Each end of a servo motor's laminated core needs a cover that keeps the winding off the steel and in shape while a needle winds it. One design should serve both ends. z = 0 is the core's end face, with a tooth on the x axis.

- Core: 70 mm outside, 40 bore, twelve teeth 5.2 wide. Shoe backs lie 21.2 from the axis, slot floors 30.8, slot mouths are 2 wide. Three 1.6 holes at radius 32.8, at 60, 180 and 300 degrees.
- Slot liners, 0.25 thick, stand out of the core by 2.5.
- Coils: 32 turns of 0.71 wire per tooth, heads up to z 6.1.
- At the rear, a ring board 44 to 67.6 across rests at z 7.5. Six pins, 1 mm thick, stand on a 64.2 circle in line with teeth and join coil ends to it.
- Room: 68 across, 9 high at the front and 11 at the rear.
- The winding may reach 155 °C and is potted afterwards.
- 20,000 a year.

PPS with 40% glass stands the 155 °C and fills thin walls, and 20,000 a year pays for a mould. It parts at the face that lies on the sheets.

The base is 2.5 mm thick, the same as the liners' overhang, so liner and cover lap and no bare steel faces the wire. Above it, a flange just behind each tooth's shoe and a 1.3 mm rim behind the slot floors rise to 6.3 mm. That is just over the coil heads, so the turns can't slip off at either side. The flanges keep the 2 mm slot mouths open for the needle.

Three tapered pegs, 1.5 mm thick, locate the cover in the core's holes.

Twelve posts carry the board at 7.5 mm, 1.4 mm clear of the heads. All twelve have a 1.06 mm pin hole and a 0.9 mm notch that leads the coil's end to its pin, so any tooth can start or end a phase and the same part fits both ends.

The part in build123d (millimetres):

```python
"""Stator insulator. Covers one end of the core: z = 0 lies on the sheets, and the pegs go into the yoke."""

import math
from build123d import *

STATOR_BORE = 40
TEETH = 12
TOOTH_W = 5.2
SHOE_BACK = 21.2
SLOT_FLOOR = 30.8
SLOT_MOUTH = 2
LINER_T = 0.25
COIL_SPAN = (22.25, SLOT_FLOOR - LINER_T)  # along the tooth
INSULATOR_D = 67.4
INSULATOR_T = 2.5            # the liners stand out of the core by as much, and lap it
INSULATOR_H = 6.3
INSULATOR_RIM = 1.3
POST_H = 7.5
PEG = (1.5, 2.5)             # diameter, length
PEG_HOLES = (1.6, 32.8, (60, 180, 300))  # in the yoke, behind three teeth: diameter, radius, angles
PIN_CIRCLE = 64.2
PIN = (1, 5.5)
PIN_PLAY = 0.06
PIN_DEPTH = 3
POST_D = 3
TAIL_NOTCH = 0.9             # leads a coil's end to its pin
CUT = Mode.SUBTRACT
HIGH = (Align.CENTER, Align.CENTER, Align.MAX)


def polar(radius, angle):
    return radius * math.cos(math.radians(angle)), radius * math.sin(math.radians(angle))


def around(radius, angles, z=0):
    return [(*polar(radius, angle), z) for angle in angles]


def lean(height, angle):
    return height * math.tan(math.radians(angle))


def level(z):
    return Plane.XY.offset(z)


def finished(builder):
    """The one solid of a part."""
    (solid,) = builder.part.solids()
    return solid


HALF_PITCH = 180 / TEETH


def slot_side(along, gap):
    """How far from its tooth's middle a line lies that leaves this gap to the next tooth's."""
    return lean(along, HALF_PITCH) - gap / 2 / math.cos(math.radians(HALF_PITCH))


def about_slot(points):
    """Points beside the tooth on the x axis, then their mirror images beside the next tooth."""
    return points + [tuple(Vector(u, -v).rotate(Axis.Z, 2 * HALF_PITCH))[:2] for u, v in points[::-1]]


def slot_outline():
    inside = STATOR_BORE / 2 - 3
    side = [(inside, slot_side(inside, SLOT_MOUTH)), (SHOE_BACK, slot_side(SHOE_BACK, SLOT_MOUTH)), (SHOE_BACK, TOOTH_W / 2), (SLOT_FLOOR, TOOTH_W / 2)]
    points = about_slot(side)
    return points[:4] + [(SLOT_FLOOR, slot_side(SLOT_FLOOR, 0))] + points[4:]


flange = COIL_SPAN[0] - SHOE_BACK
with BuildPart() as insulator:
    with BuildSketch():
        Circle(INSULATOR_D / 2)
        RegularPolygon(SHOE_BACK, TEETH, major_radius=False, rotation=HALF_PITCH, mode=CUT)
        with PolarLocations(0, TEETH):
            Polygon(*slot_outline(), align=None, mode=CUT)
    extrude(amount=INSULATOR_T)
    # rim and flanges that hold the coil heads
    with BuildSketch(level(INSULATOR_T)):
        RegularPolygon(SLOT_FLOOR + INSULATOR_RIM, TEETH, major_radius=False, rotation=HALF_PITCH)
        RegularPolygon(SLOT_FLOOR, TEETH, major_radius=False, rotation=HALF_PITCH, mode=CUT)
        with PolarLocations(SHOE_BACK + flange / 2, TEETH):
            Rectangle(flange, 2 * slot_side(SHOE_BACK, SLOT_MOUTH))
    extrude(amount=INSULATOR_H - INSULATOR_T, taper=1)
    with Locations(around(*PEG_HOLES[1:])):
        Cone(PEG[0] / 2 - 0.05, PEG[0] / 2, PEG[1], align=HIGH)
    # posts hold the board clear of the coils
    with Locations((0, 0, POST_H)):
        with PolarLocations(PIN_CIRCLE / 2, TEETH):
            Cone(POST_D / 2, POST_D / 2 - 0.1, POST_H - INSULATOR_T, align=HIGH)
            Cylinder((PIN[0] + PIN_PLAY) / 2, PIN_DEPTH, align=HIGH, mode=CUT)
            Box(POST_D, TAIL_NOTCH, TAIL_NOTCH, align=(Align.MAX, Align.CENTER, Align.MAX), mode=CUT)

result = finished(insulator)
```
